The piston of a small air cylinder pushes and pulls the locking cam of a robot tool changer. Z is zero at the coupling face, positive toward the tool; sizes are for the forward position.

- Cylinder: 32 mm bore, front stop at z −9.3, floor at −25.3, stroke 10 mm. Air must get in at both stops.
- Piston seal: 28 × 2 O-ring.
- Front guide: 14.1 mm hole from z −9.3 to −4.8, with a 14 × 1.5 O-ring.
- Cam: seats at z 7.5 in a 14 mm socket, held by an M5 screw reaching z 1.5. A 2 mm dowel at radius 4.8 and 90° stops relative turning. The cam takes all side load.
- Return spring: 11.5 mm outside, from z −27 to −2.
- A 5 × 3 mm magnet must sit at 270°, between two switches outside the cylinder at 258.5° and 281.5°.
- Up to 0.7 MPa, with condensate.
- 1,500 a year.

Condensate and the magnet both point to stainless 303: it resists rust, and being austenitic it barely disturbs the field the switches must see. It also turns freely, so rod and disc are one piece.

The spring needs 25 mm of length, so it stands inside the rod in a 12 mm pocket. This leaves a rod wall just under 1 mm thick, or 40 mm² of metal. Full air force, 0.7 × 804 = 563 N, loads it to 14 MPa.

The disc is 31.8 mm across and 5 mm thick. It floats on its seal, since the cam takes the side load. The groove's 28.5 mm floor squeezes the 2 mm cord by an eighth, which keeps drag low. Raised 21 mm pads, 0.3 mm high in front and 0.7 mm behind, keep the faces off the stops so that air can enter.

The rod's end has the M5 thread and the dowel's hole. The M5 hole is drilled 7 mm deep, then finished to 8.6 mm with a flat-bottomed 4.2 mm drill: only 0.9 mm parts it from the spring's pocket, and an ordinary drill's point, 1.3 mm long, would break through and let air escape along the screw. The magnet's pocket opens to the front at radius 10.8.

The model, in FreeCAD:

```python
"""Piston."""

import FreeCAD as App
import Part
from FreeCAD import Vector
from math import cos, radians, sin

EDGE = 0.2
LEAD_IN = 0.3
SEAL_LEAD = 0.8  # length of a lead-in that an O-ring passes
M5 = (5, 0.8)
SPIGOT_Z = -9.3  # the piston's front stop
PISTON_D = 31.8  # floats on its seal: the cam's skirt takes the side load
PISTON_T = 5
PISTON_PAD_D = 21  # a pad on each face lets air in at the stops
PISTON_PAD_H = 0.3
PISTON_FOOT_H = 0.7  # the rear pad
PISTON_GLAND_D = 28.5  # a light squeeze, as for air
PISTON_GLAND_W = 2.6
MAGNET_PLACE = (10.8, 270)  # radius and angle, toward the switches
MAGNET_POCKET = (5.05, 3.1)
ROD_D = 13.95
ROD_TAP = 7.3
ROD_DRILL = 8.6  # finished with a flat-bottomed drill: a point would break into the spring's pocket
PISTON_FRONT = SPIGOT_Z - PISTON_PAD_H
PISTON_REAR = PISTON_FRONT - PISTON_T
PISTON_MID = PISTON_FRONT - PISTON_T / 2
PISTON_FOOT = PISTON_REAR - PISTON_FOOT_H
MAGNET_Z = PISTON_FRONT - MAGNET_POCKET[1]
SPRING_SEAT_D = 12
SPRING_TOP_Z = -2
BOSS_H = 18
CAM_TOP = BOSS_H
CAM_T = 12.5
CAM_SOCKET_DEPTH = 2
ROD_TOP = CAM_TOP - CAM_T + CAM_SOCKET_DEPTH
ROD_PIN_PLACE = (4.8, 90)  # radius and angle
ROD_PIN_SEAT = 4  # pressed in so deep
ROD_PIN_HOLE = (1.98, ROD_PIN_SEAT + 0.5)


def polar(radius, angle, z=0):
    return Vector(radius * cos(radians(angle)), radius * sin(radians(angle)), z)


def half_section(points):
    """A turned outline of (radius, z) corners."""
    corners = [Vector(r, 0, z) for r, z in points]
    return Part.Face(Part.makePolygon(corners + corners[:1]))


def turned(points):
    """The solid of a half section turned about the z axis."""
    return half_section(points).revolve(Vector(0, 0, 0), Vector(0, 0, 1), 360)


def hole(*steps, mouth=0):
    """The room of a stepped hole along -z: steps of (diameter, depth), a chamfer at its mouth."""
    first = steps[0][0] / 2
    corners = [(0, 0), (first + mouth, 0)] + [(first, -mouth)] * bool(mouth)
    for k, (d, depth) in enumerate(steps):
        corners += [(d / 2, -steps[k - 1][1])] * bool(k) + [(d / 2, -depth)]
    corners.append((0, -steps[-1][1]))
    return turned(corners)


rod, disc, gland, pad, seat = ROD_D / 2, PISTON_D / 2, PISTON_GLAND_D / 2, PISTON_PAD_D / 2, SPRING_SEAT_D / 2
front, rear = PISTON_MID + PISTON_GLAND_W / 2, PISTON_MID - PISTON_GLAND_W / 2
section = [
    (0, ROD_TOP), (rod - LEAD_IN, ROD_TOP), (rod, ROD_TOP - SEAL_LEAD), (rod, SPIGOT_Z), (pad, SPIGOT_Z), (pad, PISTON_FRONT),
    (disc - EDGE, PISTON_FRONT), (disc, PISTON_FRONT - EDGE), (disc, front), (gland, front),
    (gland, rear), (disc, rear), (disc, PISTON_REAR + LEAD_IN), (disc - LEAD_IN, PISTON_REAR), (pad, PISTON_REAR), (pad, PISTON_FOOT),
    (seat + LEAD_IN, PISTON_FOOT), (seat, PISTON_FOOT + LEAD_IN), (seat, SPRING_TOP_Z), (0, SPRING_TOP_Z),
]
screw_hole = hole((M5[0], ROD_TAP), (M5[0] - M5[1], ROD_DRILL), mouth=LEAD_IN)
pin_hole = hole(ROD_PIN_HOLE, mouth=EDGE)
piston = turned(section)
piston = piston.cut(screw_hole.translated(Vector(0, 0, ROD_TOP)))
piston = piston.cut(pin_hole.translated(polar(*ROD_PIN_PLACE, ROD_TOP)))
piston = piston.cut(Part.makeCylinder(MAGNET_POCKET[0] / 2, SPIGOT_Z - MAGNET_Z, polar(*MAGNET_PLACE, MAGNET_Z)))

result = piston.removeSplitter()
Part.show(result)
```
